- Closes a toy's battery tray so that only a screwdriver opens it, as IEC 62115 asks.
- Datum: the middle of the tray's underside; y back, z up, in mm.
- Tray rim: z = 13.5, 35 × 68 outside, 32.2 × 65.2 inside.
- Front wall: window at x = -9, 5.6 wide, z = 10.5 to 12.1.
- Rear: captive M3 screw along y at x = 11.5, z = 10, thread from y = 27.3 to 23.8. The tray's stop faces are at y = 27.8.
- Side wall at x = -17.5: finger notch, centred on y = -7.4, 14 wide at z = 5, flaring 20° each side up to the rim.
- Three cells, 10.6 apart, tops at z = 11.9 at most.
- Their contacts stand at y = -32.4 and y = 17.7, tops at z = 10.6. A wire passes over the rear ones at x = 5.3.
- Children prise at any edge with 20 N.
- 10,000 a year.

One screw has to hold the whole lid, so the front edge hooks in, at x = -9 and x = 9. Each hook is 5 mm wide, 1.2 mm thick and 1.4 mm long, with a sloped top that lets it swing into its window. Prised with 20 N at either front corner, the lid tips on its far edge and loads the nearer hook with at most 20 × 35 / 26.5 = 26 N. That makes at most 26 × 1.4 / 1.2 mm³ = 30 MPa, which ABS bears. One hook alone is too weak at the corner away from it: the lid tips on the edge beside the hook, and as the thin plate twists, the screw helps little. The load is then up to 20 × 35 / 8.5 = 82 N, or 82 × 1.4 / 1.2 mm³ = 96 MPa, and ABS yields at about 40 MPa. The tray has a window only at x = -9, so its designer is asked for another at x = 9, also 5.6 wide and from z = 10.5 to 12.1. Without it the lid doesn't close.

At the back a lug carries an M3 brass insert, and the screw draws it against the tray's stops. It has 0.2 mm to go, and a lip with 0.15 mm of play there meets the tray's rear wall first. The lip's rear face therefore lies 0.3 mm further forward, at y = 32.15, and has 0.45 mm of play. Below the screw the lug's face is relieved by 8°, or it would catch as the lid swings up.

The plate is 1.5 mm thick. A lip 2.8 mm deep locates it with 0.15 mm of play at the front and sides, and is cut away for the lug and the wires. Three ribs end at z = 12.0, just above the largest cells, and keep them down. A tab fills the finger notch with 0.3 mm of play, so that it stays clear when the screw draws the lid back.

It is moulded in ABS. The insert's hole needs one slide, and the gaps above the two hooks share another.

The part in build123d (millimetres):

```python
"""Battery lid. Drawn at its height on the tray: a lip locates it and covers the front contacts. It swings on two sloped hooks at the front, and a lug at the back takes the screw."""

import math
from build123d import *

DRAFT, RIB_DRAFT = 1, 0.6
INSERT_HOLE = 3.95
INSERT_BOSS = 8
END_PLAY = 0.2
BATTERY_W, BATTERY_L, BATTERY_H, BATTERY_R, BATTERY_WALL, LID_T = 35, 68, 15, 2.5, 1.4, 1.5
TRAY_H = BATTERY_H - LID_T
CELL_D, CELL_L, CELL_PITCH = 10.3, 44.3, 10.6
CELL_Z = BATTERY_WALL + CELL_D / 2
CONTACT_T = 0.4
CONTACT_BUTTON = 1.4
CONTACT_SPRING = 3.5
BAY_FRONT = BATTERY_WALL - BATTERY_L / 2 + 0.25
BAY_REAR = BAY_FRONT + 2 * CONTACT_T + CONTACT_BUTTON + CELL_L + CONTACT_SPRING
BAY_MID = (BAY_FRONT + BAY_REAR) / 2
LID_SCREW_X = 11.5
LID_SCREW_Z = 10
LUG_FACE = 27.5
LUG_L = 5.2
LUG_RELIEF = 8
LIP_SETBACK = 0.3  # at the back, so that the lug meets the tray's stops before the lip meets its wall
LID_LIP, HOOK_X, HOOK_W, HOOK_T, HOOK_TIP, HOOK_L = 2.8, -9, 5, 1.2, 0.55, 1.4
NOTCH_W, NOTCH_Z, NOTCH_SLOPE = 14, 5, 20  # a finger reaches under the first cell
HOOK_Z = TRAY_H - LID_LIP


def lean(height, draft=DRAFT):
    return abs(height) * math.tan(math.radians(draft))


def section(*corners):
    """Half of a round piece, as (radius, z) corners, ready to revolve about z."""
    with BuildSketch(Plane.XZ) as outline:
        Polygon(*corners, align=None)
    return outline.sketch


def boss(diameter, tip, root, draft=DRAFT):
    """A drafted round boss on the z axis, `diameter` across at its tip."""
    with BuildPart() as cone:
        revolve(section((0, tip), (diameter / 2, tip), (diameter / 2 + lean(root - tip, draft), root), (0, root)))
    return cone.part


def rib(length, width, tip, root):
    """A drafted rib centred on the z axis, length x width at its tip."""
    with BuildPart() as blade:
        with BuildSketch(Plane.XY.offset(tip)):
            Rectangle(length, width)
        with BuildSketch(Plane.XY.offset(root)):
            Rectangle(length + 2 * lean(root - tip, RIB_DRAFT), width + 2 * lean(root - tip, RIB_DRAFT))
        loft(ruled=True)
    return blade.part


def cored_hole(diameter, mouth, floor):
    """A drafted blind hole on the z axis, `diameter` across at half its depth."""
    return boss(diameter - lean(floor - mouth, RIB_DRAFT), floor, mouth, RIB_DRAFT)


def finger_notch(play=0):
    """The notch in the tray's inner side wall; with some play, the lid's tab that closes it."""
    low, flare = NOTCH_Z + play, lean(TRAY_H - NOTCH_Z - play, NOTCH_SLOPE)
    half = NOTCH_W / 2 - play
    with BuildPart() as notch:
        with BuildSketch(Plane.YZ.offset(-BATTERY_W / 2)) as outline:
            Polygon((BAY_MID - half, low), (BAY_MID + half, low), (BAY_MID + half + flare, TRAY_H), (BAY_MID - half - flare, TRAY_H), align=None)
            fillet(outline.vertices().group_by(Axis.Y)[0], 3 - play)
        extrude(amount=BATTERY_WALL + 0.3)
    return notch.part


width, length, foot = BATTERY_W - 2 * BATTERY_WALL - 0.3, BATTERY_L - 2 * BATTERY_WALL - 0.3, LID_SCREW_Z - INSERT_BOSS / 2
with BuildPart() as tab:
    add(finger_notch(END_PLAY + 0.1))  # the screw draws the lid back by 0.2
    with Locations(((BATTERY_WALL + 0.15 - BATTERY_W) / 2, BAY_MID)):
        add(rib(BATTERY_WALL + 0.15 - 2 * lean(TRAY_H - NOTCH_Z, RIB_DRAFT), BATTERY_L, NOTCH_Z, TRAY_H), mode=Mode.INTERSECT)
with BuildPart() as lug:
    with Locations((LID_SCREW_X, LUG_FACE - LUG_L / 2)):
        add(rib(INSERT_BOSS - 0.2, LUG_L, foot, TRAY_H))
    fillet(lug.edges().filter_by(Axis.Y).group_by(Axis.Z)[0], 3)
    with BuildSketch(Plane.YZ):
        Polygon((LUG_FACE + 0.2, LID_SCREW_Z + 1), (LUG_FACE + 0.2 - lean(LID_SCREW_Z + 1 - foot, LUG_RELIEF), foot), (LUG_FACE + 0.2, foot), align=None)
    extrude(amount=BATTERY_W, mode=Mode.SUBTRACT)
    with Locations(Location((LID_SCREW_X, LUG_FACE, LID_SCREW_Z), (90, 0, 0))):
        add(cored_hole(INSERT_HOLE, -0.2, LUG_L + 0.2), mode=Mode.SUBTRACT)
with BuildPart() as lid:
    with BuildSketch(Plane.XY.offset(TRAY_H)):
        RectangleRounded(BATTERY_W, BATTERY_L, BATTERY_R)
    extrude(amount=LID_T)
    fillet(lid.edges().group_by(Axis.Z)[-1], 1)
    with BuildSketch(Plane.XY.offset(TRAY_H)):
        RectangleRounded(width, length, 1.5)
        Rectangle(width - 2.4, length - 2.4, mode=Mode.SUBTRACT)
        with Locations((0, length / 2 - LIP_SETBACK)):  # the lip's rear face
            Rectangle(BATTERY_W, BATTERY_L, align=(Align.CENTER, Align.MIN), mode=Mode.SUBTRACT)
        with Locations((0, BAY_REAR)):  # covers the rear contacts
            Rectangle(width - 1, 1.2)
        with Locations((CELL_PITCH / 2, BAY_REAR)):  # way for the lead
            Rectangle(3, 3, mode=Mode.SUBTRACT)
        with Locations((LID_SCREW_X - INSERT_BOSS / 2 - 1.5, LUG_FACE - LUG_L - 1.5)):  # room for the lug and the screw
            Rectangle(BATTERY_W, BATTERY_L, align=(Align.MIN, Align.MIN), mode=Mode.SUBTRACT)
    extrude(amount=-LID_LIP)
    with Locations(*[(k * CELL_PITCH, BAY_MID) for k in (-1, 0, 1)]):  # keep the cells down
        add(rib(1.1, CELL_L - 10, CELL_Z + CELL_D / 2 + 0.3, TRAY_H))
    for x in (HOOK_X, -HOOK_X):  # one near each front corner
        with BuildSketch(Plane.YZ.offset(x)):
            with Locations((-length / 2, HOOK_Z)):
                Polygon((0, 0), (0, HOOK_T), (-0.15, HOOK_T), (-HOOK_L, HOOK_TIP), (-HOOK_L, 0), align=None)
        extrude(amount=HOOK_W / 2, both=True)
    add([tab.part, lug.part])

result = lid.part
```
